Design the bladed rotor of a turbomolecular pump that takes at least 1,000 l/s of nitrogen from a chamber above. Heights are from the shaft flange's top face.

- Shaft flange: 60 mm across, steel, with a 24.00 mm socket 7 mm deep and six M6 threads on a 48 mm circle. Screws go in from above.
- Fixed column inside: 104 mm across, its top fittings reaching -12.5 mm.
- Blade housing: 212 mm bore, narrowing to 209 mm at +70.5 mm.
- Fixed blade rows, by underside: -66.5, -53 and -39.5 mm (4.5 high, bore 158); -26 and -8.5 mm (6.5 high, bore 126); +9 mm (10.5 high, bore 86); +37.5 mm (10 high, bore 86). Keep 1.5 mm above and below each, and 1 mm inside its bore.
- Grooved drag sleeve: 157.4 mm bore, -139 to -79 mm. It needs a smooth moving wall, about 0.45 mm away at speed.
- 32,500 rpm, clockwise from above; balanced at the hub.
- Chlorine exhaust, warm. 400 a year.

Nitrogen molecules move at about 470 m/s, so the blades need a similar speed. A 105 mm tip radius gives 3,403 × 0.105 = 357 m/s and leaves 1 mm to the housing.

Eight rows fit round the seven fixed ones. The top row has 16 blades 20 mm high, just over 50° at the root and 36° at the tip, for speed. The lowest four have 36 blades at 22°, 6 mm high, for compression. The upper four rows thin toward the tip, which unloads their roots.

The body is a bell over the column, 3 mm clear of it. Its skirt, 156 mm across and 5 mm thick, starts 0.7 mm from the drag sleeve and grows about 0.2 mm at speed. Hoop stress there is 2,810 × 257² = 185 MPa, and the thicker bell is estimated at 240 MPa, hence 7075-T6, turned and five-axis milled from one billet, then nickel plated against chlorine.

A 24.02 mm pilot grips the steel socket and tightens as it warms. The M6 hole through it vents the socket and takes a jacking screw. Six M5 holes take balance screws as needed.

The part in CadQuery (millimetres):

```python
"""Rotor. Its z = 0 lies 131 mm below the shaft flange's top face, from which the brief gives heights."""

from math import radians, sin, tan

import cadquery as cq

ROTOR_SCREWS = dict(m=6, r=24, n=6, start=0)
TRIM_HOLES = dict(m=5, r=ROTOR_SCREWS["r"], n=6, start=30)  # in the hub, the upper balancing plane; the lower one is on the shaft
CLEAR = {3: 3.7, 4: 4.5, 5: 5.5, 6: 6.6, 8: 9, 10: 11}
PITCH = {3: 0.5, 4: 0.7, 5: 0.8, 6: 1, 8: 1.25, 10: 1.5, 12: 1.75}
SHROUD_R = 106
RUN_GAP = 1
ROW_GAP = 1.5
TIP_R = SHROUD_R - RUN_GAP  # 357 m/s at 32,500 rpm
LOW_ROW = dict(h=6, hub=78, n=36, angle=(22, 22), t=(1, 1), blend=0)
MID_ROW = dict(h=8, hub=62, n=26, angle=(32, 32), t=(1.5, 0.8), blend=0)
HIGH_ROW = dict(h=15, hub=42, n=18, angle=(46, 33), t=(2.3, 0.7), blend=3)
INLET_ROW = dict(h=20, hub=HIGH_ROW["hub"], n=16, angle=(52, 36), t=(2.6, 0.8), blend=3)
LOWER, MIDDLE, UPPER, INLET = 4.5, 6.5, 10.5, 10  # stator heights
STATORS = [LOWER] * 3 + [MIDDLE] * 2 + [UPPER, INLET]
ROWS = [LOW_ROW] * 4 + [MID_ROW] * 2 + [HIGH_ROW, INLET_ROW]
SKIRT_H = 57
SKIRT_DROP = 8
SKIRT_T = 5
BELL_R = 55
BELL_H = 126
WEB_T = 16
CUP_R = 32
PILOT_R = 12
PILOT_H = 5
PILOT_GRIP = 0.01
JACK_THREAD = 6
TRIM_TAPPED = 8
HUB_SEAT_R, HUB_BLEND, BELL_EDGE = 36.5, 4, 5
WEB_Z = BELL_H + PILOT_H
WEB_TOP = WEB_Z + WEB_T
ROW_Z = [SKIRT_H]
for row, stator_h in zip(ROWS, STATORS):
    ROW_Z.append(ROW_Z[-1] + row["h"] + stator_h + 2 * ROW_GAP)

ROTOR_H = ROW_Z[-1] + INLET_ROW["h"]
ROTOR = [
    (LOW_ROW["hub"] - SKIRT_T, -SKIRT_DROP, 0.5),
    (LOW_ROW["hub"], -SKIRT_DROP, 0.5),
    (LOW_ROW["hub"], ROW_Z[3] + LOW_ROW["h"]),
    (MID_ROW["hub"], ROW_Z[3] + LOW_ROW["h"]),
    (MID_ROW["hub"], ROW_Z[5] + MID_ROW["h"]),
    (HIGH_ROW["hub"], ROW_Z[5] + MID_ROW["h"]),
    (HIGH_ROW["hub"], ROTOR_H),
    (CUP_R, ROTOR_H, 1),
    (CUP_R, WEB_TOP, 2),
    (0, WEB_TOP),
    (0, BELL_H),
    (PILOT_R + PILOT_GRIP, BELL_H, 0.5),
    (PILOT_R + PILOT_GRIP, WEB_Z),
    (HUB_SEAT_R, WEB_Z),
    (HUB_SEAT_R, BELL_H),
    (BELL_R, BELL_H, BELL_EDGE),
    (BELL_R, SKIRT_H + 15),
    (LOW_ROW["hub"] - SKIRT_T, SKIRT_H - 5),
]


def corners(profile):
    """A half section's points, with its chamfers cut."""
    points = []
    for before, (r, z, *edge), after in zip(profile[-1:] + profile, profile, profile[1:] + profile[:1]):
        here = cq.Vector(r, z)
        if edge:
            points += [here + (cq.Vector(*p[:2]) - here).normalized() * edge[0] for p in (before, after)]
        else:
            points.append(here)
    return [(p.x, p.y) for p in points]


def blade(row, root, tip, lean, blend=0):
    """One blade along x; lean is 1 on a stator and -1 on the rotor, which turns clockwise seen from the inlet."""
    low, high = -blend - 1, row["h"] + blend + 1
    ends = []
    for x, angle, t in zip((root - 3, tip + 1), row["angle"], row["t"]):
        run, land = lean * (high - low) / tan(radians(angle)) / 2, t / sin(radians(angle)) / 2
        ends.append(
            cq.Wire.makePolygon(
                [
                    cq.Vector(x, -run - land, low),
                    cq.Vector(x, -run + land, low),
                    cq.Vector(x, run + land, high),
                    cq.Vector(x, run - land, high),
                ],
                close=True,
            )
        )
    part = cq.Workplane(obj=cq.Solid.makeLoft(ends, True))
    bore = root
    if blend:
        bore = row["hub"] - 0.01
        core = cq.Workplane("XY").cylinder(4 * high, row["hub"] - 0.02).rotate((0, 0, 0), (0, 0, 1), 180)
        part = (
            part.union(core)
            .edges()
            .filter(lambda e: root < e.Center().x <= row["hub"] and e.Length() > row["h"] and e.geomType() != "CIRCLE")
            .fillet(blend)
        )
    envelope = (
        cq.Workplane("XZ")
        .moveTo(bore, 0)
        .rect(tip - bore, row["h"], centered=False)
        .revolve(60, (0, 0, 0), (0, 1, 0))
        .rotate((0, 0, 0), (0, 0, 1), -30)
    )
    return part.intersect(envelope)


rotor = (
    cq.Workplane("XZ")
    .polyline(corners(ROTOR))
    .close()
    .revolve(360, (0, 0, 0), (0, 1, 0))
    .edges()
    .filter(
        lambda e: e.geomType() == "CIRCLE"
        and abs(e.radius() - HUB_SEAT_R) < 0.01
        and abs(e.Center().z - WEB_Z) < 0.01
    )
    .fillet(HUB_BLEND)
)

rotor = (
    rotor.copyWorkplane(cq.Workplane("XY", origin=(0, 0, WEB_TOP)))
    .polarArray(ROTOR_SCREWS["r"], ROTOR_SCREWS["start"], 360, ROTOR_SCREWS["n"])
    .hole(CLEAR[ROTOR_SCREWS["m"]])
    .pushPoints([(0, 0)])
    .hole(JACK_THREAD)  # it vents the shaft's socket, and a screw in it lifts the rotor off
    .polarArray(TRIM_HOLES["r"], TRIM_HOLES["start"], 360, TRIM_HOLES["n"])
    .cboreHole(
        TRIM_HOLES["m"] - PITCH[TRIM_HOLES["m"]],
        TRIM_HOLES["m"],
        TRIM_TAPPED,
        TRIM_TAPPED + 3 * PITCH[TRIM_HOLES["m"]],
    )
)

for row, z in zip(ROWS, ROW_Z):
    one = blade(row, row["hub"] - 1, TIP_R, -1, row["blend"]).val()
    blades = (
        cq.Workplane("XY", origin=(0, 0, z))
        .polarArray(0, 0, 360, row["n"])
        .eachpoint(lambda loc: one.moved(loc), True)
    )
    rotor = rotor.union(blades)

result = rotor
```
